- Right-hand beam of a robot's swinging arm; two a year.
- Datum: pivot axis; s along the arm, n square to it.
- Pivot: a splined tube, six lobes, 34.9 mm over them, passes through and turns the beam.
- Inner neighbours touch it 44.45 mm from the robot's middle, outer ones at 69.85 mm.
- Outside: a sprocket's two M5 screws at s = ±25.4, right through. A side plate: M5 at (251, -3.5) into the near wall only; M5 right through at (282, -17) and (139, 13.5).
- Inside: a stop plate's six 4.8 mm rivets at s = 218.3, 231 and 243.7, n = 0 and -12.7.
- A head plate lies at n = 25.4, on three M5 screws along n, at s = 233, 252 and 271.
- Load: 48 N m at the pivot.

The neighbours lie 25.4 mm apart across the beam, and the head plate 25.4 mm from the axis, so stock rectangular tube of 25.4 x 50.8 mm fits without machining its faces. I take 6061 with a 3.2 mm wall and saw it to 323.9 mm, from s = -31.8 to 292.1: just past the rear sprocket screw and the last side bolt.

The weakest place is the pivot, where the spline cuts 31.6 mm out of the height of both side walls. The section modulus left there is about 4,800 mm³, so 48 N m gives 10 MPa. The wall is chosen for threads and rivets, not for bending: the screw at s = 251 finds four turns of M5 in it. The M5 screws that pass right through have no sleeves inside the tube, so they are set to 1.5 N m: the usual 5 N m or so would bend the walls in.

The spline has 0.1 mm of play all round. It is milled through both walls in one set-up, so that the beam stands square to the pivot. All other holes are drilled in a jig. The inner wall has a few more holes round the pivot, which stay empty.

The part in OpenSCAD (millimetres):

```openscad
// Right arm tube. z = 0 is the middle of its width, 57.15 mm from the robot's middle, which lies toward +z; the sprocket's wall lies toward -z.

$fn = 96;

CLEAR_M5 = 5.5;
RIVET_HOLE = 5.1;
TUBE_W = 25.4;
TUBE_H = 50.8;
TUBE_WALL = 3.2;
GRID = 12.7;

// MAXSpline size
SPLINE_LOBES = 6;
LOBE_AT = 12.95;
LOBE_R = 4.5;
VALLEY_AT = 16.5;
VALLEY_R = 2;
SPLINE_PLAY = 0.1;

BIG_HOLE_R = 25.4;
ARM_ENDS = [-31.75, 292.1];
ROOT_HOLES = [for (s = [-1, 1], n = [-1, 0, 1]) [s * 2 * GRID, n * GRID], [3 * GRID, 0]];
STOP_S = 231;
STOP_RIVETS = [for (i = [-1, 0, 1], j = [0, 1]) [STOP_S + i * GRID, -j * GRID]];
TUBE_STANDOFFS = [233, 252, 271];
SIDE_SCREW = [251, -3.5];  // a screw in the tube's outer wall
SIDE_SCREW_HOLE = 5;
SIDE_BOLTS = [[282, -17], [139, 13.5]];  // the two bolts through it
SPROCKET_SCREWS = [[BIG_HOLE_R, 0], [-BIG_HOLE_R, 0]];

function polar(r, angle, about = [0, 0]) = about + r * [cos(angle), sin(angle)];

// Round lobes and hollow valleys, joined by their common tangents.
module spline(play = 0) {
    step = 360 / SPLINE_LOBES;
    lobe_r = LOBE_R + play;
    valley_r = VALLEY_R - play;
    way = polar(VALLEY_AT, step / 2) - [LOBE_AT, 0];
    turn = atan2(way.y, way.x) - acos((lobe_r + valley_r) / norm(way));  // half of a lobe's arc
    n = 16;  // facets in half an arc
    polygon([
        for (k = [0 : SPLINE_LOBES - 1]) each [
            for (i = [-n : n])
                polar(lobe_r, k * step + turn * i / n, polar(LOBE_AT, k * step)),
            for (i = [-n : n])
                polar(-valley_r, (k + 0.5) * step - (turn - step / 2) * i / n, polar(VALLEY_AT, (k + 0.5) * step))
        ]
    ]);
}

// Holes through one wall, toward +z (side = 1) or -z (side = -1).
module holes(points, d, side) {
    for (p = points)
        translate([p.x, p.y, side * TUBE_W / 2])
            cylinder(d = d, h = TUBE_W, center = true);
}

// Across a tube that runs along x.
module box_section(width, height, wall) {
    difference() {
        square([width, height], center = true);
        square([width - 2 * wall, height - 2 * wall], center = true);
    }
}

// x is s and y is n; the wall that carries the sprocket lies toward z = outer.
module arm_tube(outer) {
    difference() {
        translate([ARM_ENDS[0], 0, 0])
            rotate([90, 0, 90])
                linear_extrude(ARM_ENDS[1] - ARM_ENDS[0])
                    box_section(TUBE_H, TUBE_W, TUBE_WALL);

        linear_extrude(2 * TUBE_W, center = true)
            spline(SPLINE_PLAY);

        // inner wall
        holes(concat(ROOT_HOLES, STOP_RIVETS, SIDE_BOLTS), RIVET_HOLE, -outer);

        // outer wall
        holes(SPROCKET_SCREWS, CLEAR_M5, outer);
        holes(SIDE_BOLTS, RIVET_HOLE, outer);
        holes([SIDE_SCREW], SIDE_SCREW_HOLE, outer);

        for (s = TUBE_STANDOFFS)
            translate([s, 0, 0])
                rotate([90, 0, 0])
                    cylinder(d = CLEAR_M5, h = 2 * TUBE_H, center = true);
    }
}

arm_tube(-1);
```
